Above a person who hangs in an indoor frame, this beam holds the anchor for his safety harness, an M12 eye under its middle that must stand a 12 kN downward pull. It spans 1,510 mm between the inner faces of two uprights, each of which offers three 9 mm holes on a vertical line, 40 mm apart, for M8 bolts from outside. Three beams a year are needed.

This is a bending problem. Treating the ends as simply supported, 12 kN in the middle of 1,510 mm makes 4.5 kN·m.

I choose slotted 6063-T6 profile, 40 × 120 set on edge. Its section modulus is about 41 cm³, which gives some 110 MPa before the hole for the eye is counted. The 40 × 80 size has about 20 cm³ and would reach 225 MPa, past this alloy's yield, so it is out.

Three cores lie 40 mm apart in the section, just as the uprights are drilled. I tap all six core ends M8, 30 mm deep; in a fall each bolt carries about 2 kN. The saw cut sets the length.

One 13 mm hole runs down through the full 120 mm at mid-span, so a through bolt hangs the eye from the top face. That face is slotted too: the slot is 20 mm wide under its lips, and an M12 head is only 18 mm across. A washer of 37 × 3 mm must therefore go under the head, to carry the pull out to the walls beside the slot. The hole sits where bending is greatest. It leaves a section modulus of about 29 cm³ and raises the stress there to some 154 MPa, against a yield of at least 170 MPa. That margin is thin, and the peak at the hole's edge comes on top, which is why the finished beam has to be proof loaded.

CAD program (build123d, mm):

```python
"""Top beam."""

import functools
import math
from collections import namedtuple
from build123d import *

LEFT, RIGHT = 1, -1  # the wearer's sides; he faces -y
SIDES = {RIGHT: "right", LEFT: "left"}
HIP_Z = 1310
PLATE = 9.53
CLEAR = {3: 3.4, 4: 4.5, 5: 5.5, 6: 6.6, 8: 9, 12: 13}  # clearance holes
P, SMALL = 40, 30  # profile sizes
SLOTS = {P: (8.2, 4.5, 12.2, 20, 2.1), SMALL: (8.2, 2.2, 9, 16.5, 1.6)}  # slot 8: mouth, lip, depth, width, web
CORE, CORE_THREAD, VOID, VOID_WALL, RAIL_CORNER = 6.8, 30, 6, 2, 3  # the light series
BOLT_SEAT, BOLT_GRIP = 14, 26  # a sunk bolt seats on the last core that it passes: its counterbore, and the metal left under its head
BEAM_Y, BEAM_X = 600, 835  # front face and half length of the two stacked beams
BEAM_TOP = HIP_Z + 2 * P
BEAM_ROWS = [HIP_Z + P * k for k in (-1.5, -0.5, 0.5, 1.5)]
SIDE_X, FRONT_Y, UPRIGHT_Y, REAR_Y = 735, -260, -120, 960  # posts
UPRIGHT_X, SHELF_X = SIDE_X + P, SIDE_X - P
BASE_FRONT, BASE_REAR = -280, REAR_Y + 2 * P  # y of the middle of each floor tie
TOP_Z = 2420  # beam with the eye for a safety harness
SHELF_END, CABINET_ROWS = 1280, (890, 1130)
STUB_TOP = 185
HIP_ARM_X, SHORT_ARM = 218, REAR_Y - BEAM_Y - 1.5 * P  # the hip arms run on to a tail beam, so that the main beams aren't twisted
DIAGONAL_ANGLE = 35
DIAGONAL_END = 25
MID_X, MID_TOP = -80, 730  # the post that it ends on
DIAGONAL_HALF = (SIDE_X + MID_X) / 2 / math.cos(math.radians(DIAGONAL_ANGLE))
SIDE_BRACE_ANGLE = 45
SIDE_BRACE_HALF = (BEAM_Y + P / 2 - UPRIGHT_Y) / 2 / math.cos(math.radians(SIDE_BRACE_ANGLE))
GRIP_X = 490
GRIP_ARM_END = 460
BRACE_X = 565
CLAMP_SCREWS = 42
HIP_DRIVE_X = 290
OUTRIGGER_Z = 330
BRIDGE_Y = 144
ROLL_B = 15
SWING_BLOCK = (31.75, 25.4)
SWING_T = 18
SWING_BOSS = (77, 1.5)
HOUSING_T = 15.88
REGISTER = 3
SWING_Y = BRIDGE_Y + SWING_BLOCK[1]  # front of the swing plate
BEARING_Y = SWING_Y + SWING_T + SWING_BOSS[1] + ROLL_B - REGISTER  # front of the bearing plate
ARM_Y = BEARING_Y + HOUSING_T  # front end of the arms
ARM_L = BEAM_Y - PLATE - ARM_Y
WAYS = {"+X": (1, 0, 0), "-X": (-1, 0, 0), "+Y": (0, 1, 0), "-Y": (0, -1, 0), "+Z": (0, 0, 1), "-Z": (0, 0, -1)}
ACROSS = {"X": Plane.YZ, "Y": Plane.ZX, "Z": Plane.XY}


def polar(radius, angle):
    return radius * math.cos(math.radians(angle)), radius * math.sin(math.radians(angle))


def facing(point, way, along=None):
    """A place at point whose z points that way."""
    return Location(Plane(origin=point, x_dir=along, z_dir=way))


def both_sides(half):
    return [*half, *((-x, y) for x, y in reversed(half))]


Rail = namedtuple("Rail", "axis w h start end tapped holes", defaults=((), ()))
Bore = namedtuple("Bore", "station face offset sunk d", defaults=(0, False, CLEAR[8]))
RAILS = {
    **{f"Base rail {name}": Rail("Y", P, 2 * P, BASE_FRONT - P / 2, BASE_REAR + P / 2, (), [
        *(Bore(y, "-Z", k * s * P / 2, True) for y, k in ((FRONT_Y, -1), (UPRIGHT_Y, 1), (REAR_Y, -1))),
        *(Bore(y, "+X" if s > 0 else "-X", 0, True) for y in (BASE_FRONT, BASE_REAR))]) for s, name in SIDES.items()},
    **{f"Shelf rail {name}": Rail("Y", P, P, BEAM_Y, SHELF_END, (), [
        Bore(BEAM_Y + P / 2, "+Z"), *(Bore(y, "+X" if s > 0 else "-X") for y in CABINET_ROWS)]) for s, name in SIDES.items()},
    "Front tie": Rail("X", P, P, P / 2 - SIDE_X, SIDE_X - P / 2, (-1, 1)),
    "Rear tie": Rail("X", P, P, P / 2 - SIDE_X, SIDE_X - P / 2, (-1, 1), [Bore(MID_X, "-Z", 0, True)]),
    "Mid post": Rail("Z", P, P, P, MID_TOP, (-1,)),
    "Cross rail": Rail("X", P, P, -BEAM_X, BEAM_X, (-1, 1), [Bore(s * UPRIGHT_X, "+Z") for s in SIDES]),
    "Stub post": Rail("Z", P, P, 2 * P + PLATE, STUB_TOP, (-1,)),
    "Front post": Rail("Z", P, P, P, BEAM_TOP - P, (-1, 1)),
    "Rear post": Rail("Z", P, P, P, BEAM_TOP + P, (-1,), [Bore(z, "+X") for z in (BEAM_TOP + P / 2, *BEAM_ROWS[1:3])]),
    "Main post": Rail("Z", 2 * P, P, 0, BEAM_TOP, (), [Bore(1.5 * P, "+X", 0, True)]),
    "Upright": Rail("Z", P, P, P, TOP_Z + 1.5 * P, (-1,), [
        Bore(BEAM_ROWS[3], "+X"), *(Bore(TOP_Z + k * P, "+X") for k in (-1, 0, 1)), *(Bore(OUTRIGGER_Z + k * P / 2, "-X") for k in (-1, 1))]),
    "Top beam": Rail("X", P, 3 * P, P / 2 - UPRIGHT_X, UPRIGHT_X - P / 2, (-1, 1), [Bore(0, "+Z", d=CLEAR[12])]),
    "Upper beam": Rail("X", P, 2 * P, -BEAM_X, BEAM_X, (), [b for s in SIDES for b in (Bore(s * SIDE_X, "+Y", P / 2), Bore(s * HIP_ARM_X, "-Y", -P / 2, True))]),
    "Lower beam": Rail("X", P, 2 * P, -BEAM_X, BEAM_X, (), [Bore(s * HIP_ARM_X, "-Y", P / 2, True) for s in SIDES]),
    "Tail beam": Rail("X", P, 2 * P, P / 2 - SIDE_X, SIDE_X - P / 2, (-1, 1), [
        Bore(s * x, face, k * P / 2) for x, face in ((HIP_ARM_X, "+Y"), (HIP_DRIVE_X, "-Y")) for s in SIDES for k in (-1, 1)]),
    "Side rail": Rail("Y", P, P, FRONT_Y - P / 2, BEAM_Y, (1,), [Bore(FRONT_Y, "+Z"), Bore(UPRIGHT_Y, "+X")]),
    "Cabinet rail": Rail("X", P, P, P / 2 - SHELF_X, SHELF_X - P / 2, (-1, 1)),
    **{name: Rail("X", P, P, -half - DIAGONAL_END, half + DIAGONAL_END, (), [Bore(-half, "+Y"), Bore(half, "-Y")])
       for name, half in (("Diagonal", DIAGONAL_HALF), ("Side brace", SIDE_BRACE_HALF))},
    "Arm": Rail("Y", 2 * P, P, -ARM_L / 2, ARM_L / 2, (-1, 1)),
    "Short arm": Rail("Y", 2 * P, P, -SHORT_ARM / 2, SHORT_ARM / 2, (-1, 1)),
    "Grip arm": Rail("X", SMALL, SMALL, GRIP_ARM_END, SIDE_X - P / 2, (1,), [
        Bore(BRACE_X, "+Z"), *(Bore(GRIP_X + k * CLAMP_SCREWS / 2, "-Y", d=CLEAR[6]) for k in (-1, 1))]),
}


def rail_cores(w, h):
    unit = min(w, h)
    return [((i + 0.5) * unit - w / 2, (j + 0.5) * unit - h / 2) for i in range(w // unit) for j in range(h // unit)]


@functools.cache
def rail_section(w, h):
    """Slot 8 profile: a slot on each outer face of each cell, a core for M8, hollow corners."""
    unit = min(w, h)
    mouth, lip, deep, wide, web = SLOTS[unit]
    edge, floor, cores = unit / 2, unit / 2 - deep, rail_cores(w, h)
    flank = [(edge + 1, mouth / 2), (edge - lip, mouth / 2), (edge - lip, wide / 2), (wide / 2 + web, wide / 2), (floor, floor - web)]
    with BuildSketch() as section:
        RectangleRounded(w, h, RAIL_CORNER)
        for x, y in cores:
            for angle in (0, 90, 180, 270):
                dx, dy = polar(unit, angle)
                if abs(x + dx) > w / 2 or abs(y + dy) > h / 2:
                    with Locations(Location((x, y), angle)):
                        Polygon(*flank, *((u, -v) for u, v in reversed(flank)), align=None, mode=Mode.SUBTRACT)
        with Locations(*cores):
            Circle(CORE / 2, mode=Mode.SUBTRACT)
        if unit == P:
            with GridLocations(w - VOID - 2 * VOID_WALL, h - VOID - 2 * VOID_WALL, 2, 2):
                Rectangle(VOID, VOID, mode=Mode.SUBTRACT)
        for (x, y), (x1, y1) in zip(cores, cores[1:]):
            neck = edge - wide / 2 - web
            room = [(neck, VOID_WALL - edge), (neck, -wide / 2), (deep, web - floor), (deep, floor - web), (neck, wide / 2), (neck, edge - VOID_WALL)]
            with Locations(Location(((x + x1) / 2, (y + y1) / 2), 0 if w > h else 90)):
                Polygon(*both_sides(room), align=None, mode=Mode.SUBTRACT)
    return section.sketch


def rail_bores(name):
    """Each cross hole of a rail: its mouth, the way out, the metal that it passes, and its entry in the table."""
    r, found = RAILS[name], []
    plane = ACROSS[r.axis]
    for bore in r.holes:
        out = Vector(WAYS[bore.face])
        on_w = abs(out.dot(plane.x_dir)) > 0.5
        thick, across = (r.w, plane.y_dir) if on_w else (r.h, plane.x_dir)
        found.append((plane.z_dir * (bore.station - (r.start + r.end) / 2) + out * thick / 2 + across * bore.offset, out, thick, bore))
    return found


def rail_taps(name):
    """Each tapped core of a rail: its mouth and the way out."""
    r = RAILS[name]
    plane = ACROSS[r.axis]
    return [(plane.from_local_coords((x, y, end * (r.end - r.start) / 2)), plane.z_dir * end) for end in r.tapped for x, y in rail_cores(r.w, r.h)]


name = "Top beam"

r = RAILS[name]
with BuildPart() as piece:
    with BuildSketch(ACROSS[r.axis]):
        add(rail_section(r.w, r.h))
    extrude(amount=(r.end - r.start) / 2, both=True)
    for mouth, out in rail_taps(name):
        with Locations(facing(mouth, out)):
            Hole(8 / 2, CORE_THREAD)
    for mouth, out, thick, bore in rail_bores(name):
        with Locations(facing(mouth, out)):
            Hole(bore.d / 2, thick)
            if bore.sunk:
                Hole(BOLT_SEAT / 2, thick - BOLT_GRIP)

result = piece.part
```
